Design the bar that the hand holds on a sewing box, one to a box, 10,000 a year.

It spans two wooden posts whose inner faces are 171 mm apart. Each post has a blind round socket, 12 mm across and 8 mm deep. A steel pin, 2.5 mm thick, crosses each socket horizontally, 3.5 mm behind the post's inner face, and must hold the bar if the glue ever fails.

The box may be lifted with 150 N, taken at mid-length as the worst case. Two lids swing up past the bar and need it to stay within 20 mm of its own axis. It should feel comfortable in a bare hand, with no edges at the posts.

A bar of 150 N at mid-length bends with 150 x 171/4 = 6.4 N·m if its ends are free to turn. In a 20 mm beech dowel that is 8 N/mm², far below what beech bears, so comfort sets the diameter, not strength.

The lathe cuts a tenon on each end, 11.9 mm across and 7.5 mm long. That leaves room for glue round it and 0.5 mm at the socket's bottom, so the shoulders close on the posts. The length between shoulders is 171 mm. If the joints hold the ends rigid, each tenon sees 3.2 N·m, or 19 N/mm², which is still safe.

A 2.4 mm hole crosses each tenon 3.5 mm beyond the shoulder, so the 2.5 mm pin presses in. The tenon tips are chamfered by 0.5 mm to enter easily, and so are the shoulders' outer edges, for the hand.

The model, in CadQuery:

```python
"""Grip."""

import cadquery as cq

WIDTH = 165
EASE = 0.5  # eased edges
GLUE = 0.1  # glue line
PAD_T = 3
GRIP_D = 20
GRIP_L = WIDTH + 2 * PAD_T
SOCKET_D = 12
TENON_L = 7.5
TENON_CHAMFER = 0.5
GRIP_PIN_HOLE = 2.4
GRIP_PIN_INSET = 3.5

tenons = (
    cq.Workplane("XY")
    .circle((SOCKET_D - GLUE) / 2)
    .extrude(GRIP_L / 2 + TENON_L, both=True)
    .faces("<Z or >Z")
    .edges()
    .chamfer(TENON_CHAMFER)
)

grip = (
    cq.Workplane("XY")
    .circle(GRIP_D / 2)
    .extrude(GRIP_L / 2, both=True)
    .faces("<Z or >Z")
    .edges()
    .chamfer(EASE)
)

pin_holes = (
    cq.Workplane("YZ")
    .rarray(1, GRIP_L + 2 * GRIP_PIN_INSET, 1, 2)
    .circle(GRIP_PIN_HOLE / 2)
    .extrude(SOCKET_D, both=True)
)

result = grip.union(tenons).cut(pin_holes)
```
